Four posts hold the two decks of a small quadcopter 25 mm apart at nose and tail, and plastic holders for a camera and an antenna are pushed down on them from above and must stay at their height through flips and hard landings. Heights count from the post's lower end: an M3 screw enters 6 mm from below and another up to 7 mm from above; the camera's collar, bored 5.03 mm, must come to rest at 9.1 mm and is 8 mm tall. The antenna's collar has the same bore and rests at the same height, but also reaches down to 7.5 mm with a counterbore of 6.2 mm. One post must serve all four places, 1,200 a year, outdoors.

The collars must slide on easily, grip at the end of their travel and stop at one height, so the post has three diameters. It is turned from 6061-T6 bar and anodised.

The upper part is 5.0 mm, which lets a 5.03 mm collar pass freely. Then comes a band of 5.08 mm, 7 mm long, on which the collar is tight by 0.05 mm. Below it a shoulder of 5.8 mm stops the collar at 9.1 mm. That shoulder still fits inside the antenna holder's 6.2 mm counterbore, so one post serves nose and tail.

Both ends are tapped M3 to 8.5 mm, deeper than the longest screw reaches. The 5 mm diameter leaves 1 mm of wall round the threads. Between them the bore stays at the 2.5 mm core size.

The model, in build123d:

```python
"""Black post."""

from build123d import *

M3 = 3
M3_CORE = 2.5
POST_H = 25
POST_D = 5
POST_THREAD = 8.5
BREAK = 0.3
POST_FLANGE, POST_SEAT = (5.8, 0.8), 9.1  # the printed collars are pushed down to this shoulder of a black post
POST_BAND = (5.08, 7)  # above it, the band on which they are tight


def tapped_post_bore():
    return [(M3 / 2, POST_H), (M3 / 2, POST_H - POST_THREAD), (M3_CORE / 2, POST_H - POST_THREAD), (M3_CORE / 2, POST_THREAD), (M3 / 2, POST_THREAD), (M3 / 2, 0)]


def black_post_skin():
    """The post's outside as (radius, height), from the lower end up."""
    r, flange, band = POST_D / 2, POST_FLANGE[0] / 2, POST_BAND[0] / 2
    under, band_top = POST_SEAT - POST_FLANGE[1], POST_SEAT + POST_BAND[1]
    return [(r - BREAK, 0), (r, BREAK), (r, under - (flange - r)), (flange, under), (flange, POST_SEAT), (band, POST_SEAT), (band, band_top), (r, band_top + BREAK),
            (r, POST_H - BREAK), (r - BREAK, POST_H)]


with BuildPart() as post:
    with BuildSketch(Plane.XZ):
        Polygon(*black_post_skin(), *tapped_post_bore(), align=None)
    revolve(axis=Axis.Z)

result = post.part
```
